Inside a magnetic stimulation coil, a copper tube carries both current and cooling oil to the winding. This part connects the pulse cable to that tube.

- Current: 100 A rms, in pulses of 5 kA.
- The tube is 5 mm in diameter and runs parallel to the coil's centreline, 6.5 mm beside it. It must not be pierced.
- The cable ends in a flat lug for M5, 2 mm thick, whose screw stands 14 mm from the centreline, square to the tube. The screw is M5x10.
- The opposite pole lies across the centreline at 3 kV, behind an insulating fin 2 mm thick.
- The case wall is 5 mm from the tube's axis.
- The joint to the tube must be permanent; the cable goes on later, cold.
- 200 a year.

A short piece of 10 x 8 mm copper bar, sawn to 17 mm, needs only two holes. Copper keeps the loss low and brazes well to the tube.

The tube passes through a 5.1 mm cross hole, which leaves 0.05 mm all round for silver solder. Current enters over the tube's whole circumference while its wall stays intact. The M5 thread stands 7.5 mm from it, square to the tube, with about 2.4 mm of copper between the two holes.

The bar's 8 mm thickness gives the M5x10 screw full thread after the 2 mm lug, without standing out below. It also keeps the block 1 mm off the case wall. Toward the other pole the block ends 2.5 mm from the centreline, so 1.5 mm remains to the fin for potting resin.

CAD program (FreeCAD, mm):

```python
"""Pole block. The M5 thread lies on the Z axis, and Z = 0 is the face under the lug. The coil's centreline runs along X at Y = -14."""

import FreeCAD as App
import Part
from FreeCAD import Vector

BRAZE = 0.05
BAR_T = 8
BAR_W = 10
COOLER_D = 5
COOLER_Y = 6.5
POLE_L = 17
LUG_Y = 14
POLE_BORE = Vector(-BAR_W / 2 - 1, COOLER_Y - LUG_Y, -BAR_T / 2)

p = Part.makeBox(BAR_W, POLE_L, BAR_T, Vector(-BAR_W / 2, COOLER_Y - LUG_Y - BAR_T / 2, -BAR_T))
p = p.cut(Part.makeCylinder(2.5, BAR_T + 2, Vector(0, 0, -BAR_T - 1)))
p = p.cut(Part.makeCylinder(COOLER_D / 2 + BRAZE, BAR_W + 2, POLE_BORE, Vector(1, 0, 0)))

result = p
Part.show(result)
```
